Fixed casing of a robot-joint reducer, 3,000 a year. Heights in mm from the output face, angles from +x.
- Arm: face at 50, 160 H7 bore above, sealed by a 153 × 2 O-ring. Sixteen M8 screws from below, heads 13 across, on a 176 circle, 6 and 15 degrees either side of each diagonal. Room 185 square.
- Forty 6 × 23.8 pins between 24 and 48, on a 140 circle, one at 0 degrees; their places must be countable from outside. Disc lobes sweep radius 69.6.
- Two pressed bearing rings, 150.05 × 12, backs at 24 and 49, the upper on a 1 mm spacer. They swell the pin circle by 0.01 and the outside by 0.02.
- Lip seal 152 × 6, outer face at 2.
- Gears sweep radius 74 above 68.
- 780 N m, rarely 3,900.
- No form-dressed wheels available.

The pins push outward and round, so I put the thick flange, 22 to 50, directly round them. Ductile iron, sand-cast, gives that shape cheaply and machines well. A flange of 188 mm holds the screws but is too wide for the room, so four flats bring it to 167.5. The body below is 160 across, 1.5 mm inside the screw heads.

For the pins, forty holes are drilled and bored open to 139.5, which leaves them a little over half sunk and clears the lobes. A broach piloted in the ground 150 mm seats finishes the grooves to 6.004, on a circle of 139.99 that the rings swell to 140. Small cones lead the pins in.

The spigot is 159.96, so that it is still an h7 fit after swelling. Its O-ring groove has a 157 floor, leaving 3.5 mm of wall over the seat. A conical spot in one corner marks where counting starts.

CAD program (build123d, mm):

```python
"""Housing."""

import math
from build123d import *

LEAD_IN = 0.5  # chamfer on bores, seats and rims
RIM_Z = 2  # the output face stands this far proud of the housing
BODY_D = 160
FLANGE_Z, FLANGE_TOP = 22, 50
FLANGE_D, FLANGE_AF = 188, 167.5
BOLT_CIRCLE, BOLT_HOLE = 176, 8.4  # for M8, ISO 273 fine
BOLT_CORNERS = (45, 135, 225, 315)
BOLT_SPREAD = (-15, -6, 6, 15)
DATUM_ANGLE, DATUM_D = 315, 5  # the spot from which the pin grooves are counted
SPIGOT_D, SPIGOT_TOP, SPIGOT_CHAMFER = 159.96, 66, 1  # 160 h7 for the host's H7 bore, once the pressed ring has swelled it by 0.02
CORD_D, CORD_GROOVE_D, CORD_GROOVE_Z, CORD_GROOVE_W = 2, 157, 60, 2.7  # static radial groove, ISO 3601-2
SEAT_D = 150  # main bearing seats
SEAL_OD, SEAL_W = 152, 6
PINS = 40
PIN_CIRCLE = 140
PIN_GROOVE_D = 6.004  # finished from the ground bearing seats; the pins are picked in classes of 0.002, which sets the play in the mesh
PIN_RING_SWELL = 0.01  # the pressed and preloaded outer rings widen the housing, so the grooves' circle is cut this much smaller than the pins'
PIN_RING_BORE = PIN_CIRCLE - 0.5  # leaves the pins a little more than half sunk
STAGE_Z, STAGE_W = 24, 24
STAGE_TOP = STAGE_Z + STAGE_W
ON_BASE = (Align.CENTER, Align.CENTER, Align.MIN)


def polar(radius, angle):
    return radius * math.cos(math.radians(angle)), radius * math.sin(math.radians(angle))


BOLT_PLACES = [polar(BOLT_CIRCLE / 2, corner + off) for corner in BOLT_CORNERS for off in BOLT_SPREAD]
GROOVE_PLACES = [polar((PIN_CIRCLE - PIN_RING_SWELL) / 2, 360 * k / PINS) for k in range(PINS)]


def circles(part, diameter, *heights):
    """The round edges of that diameter at those heights."""
    return [e for e in part.edges().filter_by(GeomType.CIRCLE)
            if abs(2 * e.radius - diameter) < 1e-4 and any(abs(e.arc_center.Z - z) < 1e-4 for z in heights)]


with BuildPart() as housing:
    with BuildSketch(Plane.XZ):
        Polygon((SEAL_OD / 2, RIM_Z), (BODY_D / 2, RIM_Z), (BODY_D / 2, FLANGE_Z), (FLANGE_D / 2, FLANGE_Z), (FLANGE_D / 2, FLANGE_TOP),
                (SPIGOT_D / 2, FLANGE_TOP), (SPIGOT_D / 2, SPIGOT_TOP), (SEAT_D / 2, SPIGOT_TOP), (SEAT_D / 2, STAGE_TOP),
                (PIN_RING_BORE / 2, STAGE_TOP), (PIN_RING_BORE / 2, STAGE_Z), (SEAT_D / 2, STAGE_Z),
                (SEAT_D / 2, RIM_Z + SEAL_W), (SEAL_OD / 2, RIM_Z + SEAL_W), align=None)
        with Locations((CORD_GROOVE_D / 2, CORD_GROOVE_Z)):
            Rectangle(CORD_D, CORD_GROOVE_W, align=(Align.MIN, Align.MIN), mode=Mode.SUBTRACT)
    revolve(axis=Axis.Z)
    chamfer(circles(housing, SPIGOT_D, SPIGOT_TOP), SPIGOT_CHAMFER)
    chamfer(circles(housing, SEAT_D, SPIGOT_TOP, RIM_Z + SEAL_W) + circles(housing, SEAL_OD, RIM_Z) + circles(housing, BODY_D, RIM_Z)
            + circles(housing, FLANGE_D, FLANGE_Z, FLANGE_TOP), LEAD_IN)
    Box(FLANGE_AF, FLANGE_AF, SPIGOT_TOP, align=ON_BASE, mode=Mode.INTERSECT)  # the four flats
    with Locations(Plane.XY.offset(FLANGE_TOP)):
        with Locations(*BOLT_PLACES):
            Hole(BOLT_HOLE / 2)
        with Locations(polar(BOLT_CIRCLE / 2, DATUM_ANGLE)):
            Cone(0, DATUM_D / 2, DATUM_D / 2, align=(Align.CENTER, Align.CENTER, Align.MAX), mode=Mode.SUBTRACT)
    with BuildSketch(Plane.XY.offset(STAGE_Z)):
        with Locations(*GROOVE_PLACES):
            Circle(PIN_GROOVE_D / 2)
    extrude(amount=STAGE_W, mode=Mode.SUBTRACT)
    with Locations(*[(x, y, STAGE_TOP - LEAD_IN) for x, y in GROOVE_PLACES]):  # leads the pins in
        Cone(PIN_GROOVE_D / 2, PIN_GROOVE_D / 2 + LEAD_IN, LEAD_IN, align=ON_BASE, mode=Mode.SUBTRACT)

result = housing.part
```
